Please design the front boss of a locking C13 mains connector. 200,000 a year.

Datum: front face x = 0, on the boss's axis, z toward earth.

- Outside: IEC 60320, 23 x 15.8 mm within 0.4, with 5 mm bevels on the two earth-side corners. It enters the server's inlet.
- Pins of 2 x 4 mm (4 along z) enter at y ±7, z −2 and at y 0, z +2.
- Inside sits a contact carrier, 20 mm wide, from x = 1.3 to 25.6. It reaches z ±6.4, and ±6.6 over its last 3 mm. Above z = 2.9 it is only 10.6 mm wide. The long edges of its 20 mm body are bevelled by 0.7 mm at z = 2.9 and rounded by 0.8 mm at z = −6.4. It slides in from behind.
- A slider rests against the inside of the front at x = 1.2, with 4.5 N.
- Two shells hold the boss. Their opening, 23.2 x 15.9 mm, begins at x = 18.4. Behind it is a chamber from x = 19.9 to 25.6, 18 mm high.

When the cord is pulled, the carrier pushes forward on the front with 100 N. Dry room, 45 °C air, mains voltage inside, flame class V0.

The boss has to insulate, hold the standard's outline and pass 100 N to the shells. PBT-GF30 V0 does this and hardly swells.

It is injection moulded along its axis, so the walls have 0.5° of draft. I put the nominal 23 x 15.8 mm where the boss leaves the shells. The front is then 22.7 x 15.5 mm, inside the tolerance. Walls and front are 1.2 mm thick, which puts the slider's stop at x = 1.2.

A flange 16 mm wide and 17.9 mm high, from x = 20 to 25.6, fills the shells' chamber. It overlaps their opening by 0.95 mm above and below. Over the 13 mm flat of the earth side that is 100 N / (2 x 0.95 x 13 mm²) = 4 MPa.

The slots are 2.5 x 4.6 mm, with 0.4 mm chamfers that guide the pins. A 0.3 mm chamfer at the rear mouth leads the carrier in.

The part in build123d (millimetres):

```python
"""Nose. IEC 60320 C13 boss."""

import math
from build123d import *

DRAFT = 0.5
PLAY = 0.1
POLE_Y, POLE_Z = 7, 2  # line and neutral 14 apart, earth 4 off
POLES = {"line": (-POLE_Y, -POLE_Z), "neutral": (POLE_Y, -POLE_Z), "earth": (0, POLE_Z)}
NOSE_W, NOSE_H, NOSE_BEVEL, NOSE_R = 23, 15.8, 5, 2
SLOT_W, SLOT_H, SLOT_LEAD = 2.5, 4.6, 0.4
NOSE_EDGE = 0.5
NOSE_L, NOSE_WALL, NOSE_LEAD, FLANGE_X, FLANGE_W, FLANGE_H = 25.6, 1.2, 0.3, 20, 16, 17.9
GRIP_ROWS = [(18.4, 13.3, 10.5, 4.5), (24, 13.5, 10.5, 4.5), (29.5, 13.5, 10.5, 4.5), (35, 12.7, 10.3, 4.5), (39.5, 11, 9.6, 4.2), (44, 9, 8.5, 3.5)]
SHELL_X = GRIP_ROWS[0][0]


def across(x):
    return Plane.YZ.offset(x)


def mirrored(half):
    return [*half, *[(-y, z) for y, z in reversed(half)]]


def keyed(x, w, h, bevel, r, lean=0):
    """The IEC outline across the axis, bevelled on the earth side; its sides may lean in from z = 0."""
    slope = math.tan(math.radians(lean))
    half = [(w / 2 - slope * h / 2, -h / 2), (w / 2, 0), (w / 2 - slope * (h / 2 - bevel), h / 2 - bevel), (w / 2 - bevel, h / 2)]
    with BuildSketch(across(x)) as outline:
        Polygon(*mirrored(half), align=None)
        fillet([v for v in outline.vertices() if abs(v.Y) > PLAY], r)
    return outline.sketch.face()


def nose_form(wall=0):
    """The boss, at size where it leaves the shells, or what lies a wall's thickness inside it."""
    inset = wall - (NOSE_L - SHELL_X) * math.tan(math.radians(DRAFT))
    mouth = keyed(NOSE_L, NOSE_W - 2 * inset, NOSE_H - 2 * inset, NOSE_BEVEL - inset * (2 - math.sqrt(2)), NOSE_R - inset)
    return extrude(mouth, NOSE_L - wall, dir=(-1, 0, 0), taper=DRAFT, mode=Mode.PRIVATE)


with BuildPart() as nose:
    add(nose_form())
    fillet(nose.faces().sort_by(Axis.X)[0].edges(), NOSE_EDGE)
    with BuildSketch(across(NOSE_L)):
        Rectangle(FLANGE_W, FLANGE_H)
    extrude(amount=FLANGE_X - NOSE_L, taper=DRAFT)
    add(nose_form(NOSE_WALL), mode=Mode.SUBTRACT)
    chamfer(nose.faces().sort_by(Axis.X)[-1].inner_wires()[0].edges(), NOSE_LEAD)
    with BuildSketch(across(0)):
        with Locations(*POLES.values()):
            Rectangle(SLOT_W, SLOT_H)
    extrude(amount=NOSE_WALL, mode=Mode.SUBTRACT)
    chamfer([edge for hole in nose.faces().sort_by(Axis.X)[0].inner_wires() for edge in hole.edges()], SLOT_LEAD)

result = nose.part
```
